People who work near a servo motor must be warned that its body gets hot enough to burn, up to 110 °C. The warning goes on the body's flat painted top, on the centre line, in a free field 69 mm wide that runs from 145 to 255 mm behind the motor's mounting face; it has to be recognised at arm's length and last through splashing water, dust and wiping, and 3,000 are needed a year.

A warning is recognised by its shape first, so the label is a triangle, the usual form for a hazard sign. Each side is 25 mm, measured to the sharp corners, which is large enough to see at arm's length and takes little of the free field.

The shape alone says danger, but not heat, and a blank triangle would warn no one of a burn. So the label carries the hot-surface sign ISO 7010 W017, black on yellow with a black border, filling the whole 25 mm triangle. It is screen-printed in mirror image on the back of clear film, over an acrylic adhesive that stands 110 °C, where a cloth can't rub it off. A layer of white behind the yellow keeps the body's dark paint from showing through.

Polyester film stands 110 °C and wiping, where paper would not. At 0.15 mm it lies flat on the paint and gives a cloth no thick edge to catch. The corners are rounded to 0.8 mm, because sharp tips are the first to lift.

The printed film is cut on a steel-rule die, which makes any outline in one stroke and costs little to set up for this number. The black border is printed 1 mm past the cut, so that a die slightly out of line leaves no bare edge.

The part in OpenSCAD (millimetres):

```openscad
// Warning label.

$fn = 96;

LABEL_T = 0.15;
LABEL_CORNER = 0.8;
WARNING_SIDE = 25;

module warning_outline() {
    offset(r = LABEL_CORNER)
        offset(delta = -LABEL_CORNER)
            rotate(90)
                circle(r = WARNING_SIDE / sqrt(3), $fn = 3);
}

// clear film; the hot-surface sign ISO 7010 W017 is printed on its back, at z = 0, with its top toward +y
linear_extrude(height = LABEL_T)
    warning_outline();
```
